The tower of an indoor robot has an aluminium frame. This part is its rear skin, and lets warm air out. 150 a year.

Datum: floor, robot's middle; y rearward.
- Front skin's edge at y = -22: half-width 204.5 at 274 high, falling evenly to 181 at 1,201.
- A lid begins at 1,202. The skin starts at 274.
- The floor plate inside is 388 wide and reaches y = 200 at 278 to 284 high, with corners of R44. Nothing may pass y = 225.
- M4 threads behind each side, at y = 13 and heights 350, 725, 1,100.
- A 120 mm fan, 130 g, blows out at height 1,020. It has M4 threads on a 105 mm square. Cool air must enter low down.
- The temperature may change by 30 K from that at assembly.

A skin 927 high, in 150 pieces a year, is a job for vacuum forming: ABS with a wall of 3 mm, routed, drilled and painted. The mould's rear, sides and ends have about 0.88 m² over an opening of 0.36 m², so the sheet stretches to some 2.5 times its area, and must be 8 mm thick at the start to leave 3 mm on average. The draw is about 227 deep, so the sides taper by 1.5 degrees toward the rear, and the corners have R48, which keeps the sheet from thinning too far there.

ABS grows more than the aluminium frame: (90 - 23) x 10⁻⁶ x 375 mm x 30 K = 0.75 mm from the middle screws to the outer ones. The middle holes are therefore 4.5 and place the shell, while the upper and lower ones are 6 and leave 1 mm to each side.

The upper edge lies 475.5 mm above the middle screws and rises by 67 x 10⁻⁶ x 475.5 mm x 30 K = 0.96 mm. With a gap of only 0.5 mm it would jam under the lid, so it ends at 1,200.5 high, 1.5 mm below the lid. Even if the skin sits 0.25 mm high in its middle holes, 0.29 mm is left. The front skin's designer is asked to end that skin at 1,200.5 too, so that the gap under the lid runs level.

Two fields of six slots, each 112 x 8, lie at 420 and 1,020 high. Air enters by the lower field and the fan blows it out through the upper one. Four holes of 4.5 take the fan's screws.

The model, in FreeCAD:

```python
"""Rear shell."""

import FreeCAD as App
import Part
from FreeCAD import Vector

WALL, DRAFT, EDGE_Y = 3, 1.5, 300
SEAM = 0.5
CLEAR = {3: 3.4, 4: 4.5, 5: 5.5, 6: 6.6, 8: 9}
SLIP_D = 6


def grid(x, y, about=(0, 0)):
    """Four points, x and y to either side of a middle."""
    return [(about[0] + i * x, about[1] + j * y) for j in (-1, 1) for i in (-1, 1)]


def pos(x, y, z):
    """A shift."""
    return App.Placement(Vector(x, y, z), App.Rotation())


def rot(axis, angle):
    """A turn about an axis through the origin."""
    return App.Placement(Vector(), App.Rotation(axis, angle))


X, Y, Z = Vector(1, 0, 0), Vector(0, 1, 0), Vector(0, 0, 1)

HEIGHT = 1372
TOWER_Z, TOWER_TOP, LID_H, LID_GAP = 274, 1216, 14, 1.5  # the shell grows into the gap as it warms
SHELL_TOP = TOWER_TOP - LID_H - LID_GAP
TOWER_HALF, SIDE_LEAN, TOWER_R = 204.5, 1.45, 48
TOWER_REAR, REAR_LEAN, SEAM_Y = 205, 1, -22
VENT, VENT_PITCH, VENT_Z = (112, 8), 16, (420, 1020)
FAN_HOLES = grid(52.5, 52.5)
SHELL_SCREW_Y, SHELL_SCREW_Z = 35, (350, 725, 1100)
HALF_TURN = rot(Z, 180)
REAR_FACE = pos(0, TOWER_REAR, TOWER_Z) * HALF_TURN * rot(X, 90 - REAR_LEAN)
SIDE_EDGES = {side: pos(side * TOWER_HALF, SEAM_Y, TOWER_Z) * rot(Y, -side * SIDE_LEAN) for side in (1, -1)}
SIDE_FACES = {side: SIDE_EDGES[side] * rot(Z, side * (90 + DRAFT)) * rot(X, 90) for side in (1, -1)}


def on(face, points, depth=0):
    """Places at points of a face, depth below it."""
    return [face * pos(x, y, -depth) for x, y in points]


def on_side(side, y, z):
    """A place on the tower's left (1) or right (-1) side, behind the seam, looking outward."""
    return SIDE_FACES[side] * pos(side * (y - SEAM_Y), z - TOWER_Z, 0)


def bore(shape, places, d, depth):
    """Holes that go in at places which look out of the piece."""
    hole = Part.makeCylinder(d / 2, depth, Vector(0, 0, -depth))
    return shape.cut([hole.transformed(at.toMatrix()) for at in places])


def pierce(shape, places, d):
    """Holes through a shell's wall."""
    return bore(shape, [at * pos(0, 0, WALL) for at in places], d, 3 * WALL)


BLOWER = REAR_FACE * pos(0, VENT_Z[1] - TOWER_Z, 0)
SHELL_SCREWS = [on_side(side, SEAM_Y + SHELL_SCREW_Y, z) for side in (1, -1) for z in SHELL_SCREW_Z]


def tower_body(inset=0):
    """The tower's rear and sides, open-ended beyond the seam, the top and the bottom."""
    body = Part.makeBox(600, 600, 1100, Vector(-300, -300, TOWER_Z - 50))
    outside = Part.makeBox(4000, 4000, 1000, Vector(-2000, -2000, -inset))
    for face in (REAR_FACE, *SIDE_FACES.values()):
        body = body.cut(outside.transformed(face.toMatrix()))
    corners = [e for e in body.Edges if e.Length > HEIGHT / 2 and e.CenterOfMass.y > SEAM_Y]
    return body.makeFillet(TOWER_R - inset, corners)


def tower_skin(y, z):
    """The part of the tower's wall that lies between two values of y and two of z."""
    room = Part.makeBox(600, y[1] - y[0], z[1] - z[0], Vector(-300, y[0], z[0]))
    return tower_body().common(room).cut(tower_body(WALL))


def shell_holes(shape):
    """The middle screws place a shell; at the upper and lower ones it may grow."""
    shape = pierce(shape, SHELL_SCREWS[1::3], CLEAR[4])
    return pierce(shape, SHELL_SCREWS[::3] + SHELL_SCREWS[2::3], SLIP_D)


def vent_slots():
    """The rear shell's two fields of air slots, in x and z."""
    r = VENT[1] / 2
    c = VENT[0] / 2 - r
    wire = Part.Wire([
        Part.LineSegment(Vector(-c, 0, -r), Vector(c, 0, -r)).toShape(),
        Part.Arc(Vector(c, 0, -r), Vector(c + r, 0, 0), Vector(c, 0, r)).toShape(),
        Part.LineSegment(Vector(c, 0, r), Vector(-c, 0, r)).toShape(),
        Part.Arc(Vector(-c, 0, r), Vector(-c - r, 0, 0), Vector(-c, 0, -r)).toShape(),
    ])
    slot = Part.Face(wire).extrude(Vector(0, 300, 0))
    return [slot.translated(Vector(0, 0, z + (i - 2.5) * VENT_PITCH)) for z in VENT_Z for i in range(6)]


shell = tower_skin((SEAM_Y + SEAM / 2, EDGE_Y), (TOWER_Z, SHELL_TOP))
shell = shell.cut(vent_slots())
shell = shell_holes(shell)
shell = pierce(shell, on(BLOWER, FAN_HOLES), CLEAR[4])

result = shell.removeSplitter()
Part.show(result)
```
